This is the head that a hand lifts and presses to work a dispenser. It joins the sleeve to the piston and unscrews for cleaning. In mm, from the pump's axis and the bottle's rim:
- Sleeve, in two halves: neck thread 36 × 1.5, height 160.9 to 167.5; shoulder at 158; Ø40.6 just below.
- Calibration screw: M3 × 16, on the axis, top at 169.5. It forms its own thread, carries the piston and is reached from above. It moves 1 up or down.
- Piston holder: Ø7 stem, top at 160.5, moving with the screw.
- Cover over the screw: disc Ø18.6, 1.2 thick, centred 6.5 off axis, with a Ø19.5 snap bead near its underside. Its Ø4 peg, 11.5 off axis, goes 5.5 below its top. It sits flush.
- The hand presses and pulls with 60 N.
- Steam at 121 °C.
- 20,000 a year.

The head is moulded in PP, which stands steam and lets a steel screw form its thread.

All the force on the piston passes through that screw. A 7 mm boss reaches down to height 161.8 and gives it at least 6.7 mm of thread, so 60 N makes 60 / (π × 3 × 6.7) = 0.95 MPa. The boss ends 1.3 mm above the holder's stem, which leaves room for 1 mm of calibration.

The skirt is 41.5 mm across and screws down over both halves of the sleeve. Its rim rests on the shoulder at 158; the ceiling, at 168.8, stays 1.3 mm clear of the neck.

The cover's recess has a 19 mm mouth and widens below, so the 19.5 mm bead snaps in behind it. A closed well beside the screw takes the peg. The recess leaves 2 mm of roof. The top's outer edge is well rounded for the palm.

The part in OpenSCAD (millimetres):

```openscad
// Piston seat.

$fn = 96;

PLAY = 0.2;
HEAD_D = 41.5;
HEAD_LOW = 158;
HEAD_TOP = 172;
COVER_D = 18.6;
COVER_AT = 6.5;
COVER_T = 1.2;
HEAD_THREAD = 36;
THREAD_LOW = 160.5;
HEAD_CEILING = 168.8;
SOCKET_AT = 11.5;
WELL_D = 4;
WELL_LOW = 166;
SCREW_D = 3;
BOSS_D = 7;
BOSS_LOW = 161.8;

r = HEAD_D / 2;
thread = HEAD_THREAD / 2;
recess = HEAD_TOP - COVER_T;
eps = 0.01;

// Arc that rounds corner b between a and c, on a counterclockwise outline.
function rounded(a, b, c, radius, steps = 16) =
    let (
        u = (a - b) / norm(a - b),
        v = (c - b) / norm(c - b),
        half = acos(u * v) / 2,
        centre = b + (u + v) / norm(u + v) * radius / sin(half),
        start = atan2(-u.y, -u.x) - 90,
        sweep = 180 - 2 * half
    )
    [for (i = [0 : steps])
        let (t = start + sweep * i / steps)
        centre + radius * [cos(t), sin(t)]];

// A drafted round boss or hole, from diameter d at its start to end_d at its end.
module rod(d, start, end, end_d) {
    translate([0, 0, start])
        cylinder(h = end - start, d1 = d, d2 = end_d);
}

module head() {
    inner = [thread + 0.4, HEAD_LOW];
    rim = [r, HEAD_LOW];
    shoulder = [r - 0.7, HEAD_TOP - 0.9];
    crown = [16.4, HEAD_TOP];

    rotate_extrude()
        polygon(concat(
            [inner],
            rounded(inner, rim, shoulder, 0.3),
            rounded(rim, shoulder, crown, 2.2),
            [
                crown,
                [0, HEAD_TOP],
                [0, HEAD_CEILING],
                [thread - 0.5, HEAD_CEILING],
                [thread, HEAD_CEILING - 0.5],
                [thread, THREAD_LOW + 0.4],
                [thread + 0.1, THREAD_LOW],
                [thread + 0.15, HEAD_LOW + 0.4]
            ]
        ));
}

// Undercut recess of the cover
module cover_recess() {
    mouth = COVER_D / 2 + PLAY;

    rotate_extrude()
        polygon([
            [0, recess],
            [(COVER_D + 1.2) / 2, recess],
            [mouth, HEAD_TOP - 0.4],
            [mouth, HEAD_TOP + eps],
            [0, HEAD_TOP + eps]
        ]);
}

difference() {
    union() {
        head();
        // Boss of the calibration screw
        rod(BOSS_D, BOSS_LOW, HEAD_CEILING + eps, BOSS_D + 0.2);
        // Boss around the well
        translate([0, -SOCKET_AT, 0])
            rod(WELL_D + 2.6, WELL_LOW - 1.3, HEAD_CEILING + eps, WELL_D + 2.8);
    }

    translate([0, -COVER_AT, 0])
        cover_recess();

    // Hole of the calibration screw
    rod(0.84 * SCREW_D, BOSS_LOW - eps, recess + eps, 0.78 * SCREW_D);

    // Well of the cover's peg
    translate([0, -SOCKET_AT, 0])
        rod(WELL_D, WELL_LOW, recess + eps, WELL_D + 0.3);
}
```
